The rotor of an eight-pole motor is built from three 40 mm packs of thin sheets, which hold together without bolts; 237 of these sheets go into a motor, 1.42 million a year. The packs are pressed on a 58 mm shaft seat with one key, 8 mm wide and 3 mm proud, and turn at up to 2,500 rpm in a 116 mm stator bore. Each pole of a pack holds one block magnet, 34 x 5 x 39.7 mm and 51 g, and to cancel cogging the poles must step by 2.5 degrees from pack to pack, all with the same sheet.

One sheet has to serve three angles, so it gets three keyways, each 137.5 degrees from the last: three poles plus 2.5 degrees. Three poles is an odd number, so the middle pack takes its magnets reversed.

Sheets of 0.5 mm M400-50A come from a progressive die, which also half-shears four pegs that lock each sheet into the next. The outside is 114.4 mm, for a 0.8 mm air gap. The bore is 57.94 mm, so the press fit centres the pack while the key drives it.

Each pocket has 0.1 mm of play round the magnet and an air space at both ends, which stops its flux from short-circuiting. The bridges outside are 1.4 mm wide. At 2,500 rpm a magnet and its iron cap pull about 330 N on two bridges 40 mm long, a mean shear near 3 MPa with some 30 MPa of bending, so they can stay narrow and leak little flux.

The model, in build123d:

```python
"""Rotor lamination. Eight magnet pockets, and a keyway for each step of the skew."""

import collections
import math
from build123d import *

SHEET, CORE_L, CORE_X = 0.5, 120, 100
PEG_D, PEG_H, PEG_GRIP = 2, 0.3, 0.01
PEG_HOLE_D, PEG_SLOT_L, PEG_CLEAR_D = 1.95, 3, 2.5
ROTOR_PEG_CIRCLE = 80
ROTOR_PEG_COUNT = 4
STATOR_BORE = 116
AIR_GAP = 0.8
POLES, SLOTS = 8, 48
SLOT_STEP = 360 / SLOTS
ROTOR_D = STATOR_BORE - 2 * AIR_GAP
CORE_SEAT, CORE_SHRINK = 58, 0.06  # the packs are pressed on, 0.005 to 0.115 tight: the fit centres them, and the key drives
MAGNET_W = 34
MAGNET_T = 5
MAGNET_AT = 50
MAGNET_PLAY = 0.1
PACKS = 3
SKEW = SLOT_STEP / PACKS
KEYWAY_STEP, KEYWAY_PLAY, KEYWAY_ROOM = 3 * 360 / POLES + SKEW, 0.04, 0.3
BARRIER = 2  # air beside each magnet, which keeps its flux from short-circuiting
LIGHT_CIRCLE, LIGHT_D = 80, 8
Key = collections.namedtuple("Key", "w h long deep way seat x")
CORE_KEY = Key(8, 7, 110, 4, 7.97, CORE_SEAT, CORE_X + CORE_L / 2)
STAND = (Align.CENTER, Align.CENTER, Align.MIN)


def polar(radius, angle):
    return radius * math.cos(math.radians(angle)), radius * math.sin(math.radians(angle))


def ring_of(circle, count, start):
    """The places of a hole circle."""
    return [polar(circle / 2, start + 360 * k / count) for k in range(count)]


def outline(points, plane=Plane.XY):
    """A sketch through points (x, y), or (x, y, radius) where the corner is rounded."""
    with BuildSketch(plane) as sketch:
        with BuildLine():
            Polyline(*[p[:2] for p in points], close=True)
        make_face()
        for x, y, radius in (p for p in points if len(p) == 3):
            fillet(sketch.vertices().sort_by_distance((x, y, 0))[0], radius)
    return sketch.sketch


def mirrored(half):
    """An outline that is symmetric about x, from its lower half."""
    return half + [(p[0], -p[1], *p[2:]) for p in reversed(half)]


ROTOR_PEGS = ring_of(ROTOR_PEG_CIRCLE, ROTOR_PEG_COUNT, 0)


def peg_roles(pegs):
    """The two pegs on the x axis, which locate and clock a pack's last sheet, and the rest."""
    half = len(pegs) // 2
    return pegs[0], pegs[half], pegs[1:half] + pegs[half + 1:]


def interlocked(plan, pegs, last):
    """A sheet with a pit under each peg; the last of a pack is pierced there."""
    with BuildPart() as sheet:
        extrude(plan, amount=SHEET, dir=(0, 0, 1))
        if last:
            first, opposite, rest = peg_roles(pegs)
            with BuildSketch():
                with Locations(first):
                    Circle(PEG_HOLE_D / 2)
                with Locations(opposite):
                    SlotOverall(PEG_SLOT_L, PEG_HOLE_D)
                with Locations(*rest):
                    Circle(PEG_CLEAR_D / 2)
            extrude(amount=SHEET, mode=Mode.SUBTRACT)
        else:
            with Locations(*pegs):
                Cylinder(PEG_D / 2, PEG_H, align=STAND, mode=Mode.SUBTRACT)
                with Locations((0, 0, SHEET)):
                    Cylinder((PEG_D + PEG_GRIP) / 2, PEG_H, align=STAND)
    return sheet.part


POCKET = mirrored([(MAGNET_AT - MAGNET_T / 2 - MAGNET_PLAY, -MAGNET_W / 2 - MAGNET_PLAY), (MAGNET_AT - 1, -MAGNET_W / 2 - MAGNET_PLAY),
                   (MAGNET_AT + 1, -MAGNET_W / 2 - BARRIER, 0.5), (MAGNET_AT + MAGNET_T / 2 + MAGNET_PLAY, -MAGNET_W / 2 - BARRIER, 0.5)])
LIGHT_HOLES = ring_of(LIGHT_CIRCLE, POLES, 180 / POLES)


def rotor_bore():
    with BuildSketch() as bore:
        Circle((CORE_SEAT - CORE_SHRINK) / 2)
        with PolarLocations(CORE_SEAT / 2, PACKS, 0, PACKS * KEYWAY_STEP):
            RectangleRounded(2 * (CORE_KEY.h - CORE_KEY.deep + KEYWAY_ROOM), CORE_KEY.w + KEYWAY_PLAY, KEYWAY_ROOM)
    return bore.sketch


last = False

with BuildSketch() as plan:
    Circle(ROTOR_D / 2)
    add(rotor_bore(), mode=Mode.SUBTRACT)
    with PolarLocations(0, POLES):
        add(outline(POCKET), mode=Mode.SUBTRACT)
    with Locations(*LIGHT_HOLES):
        Circle(LIGHT_D / 2, mode=Mode.SUBTRACT)

result = interlocked(plan.sketch, ROTOR_PEGS, last)
```
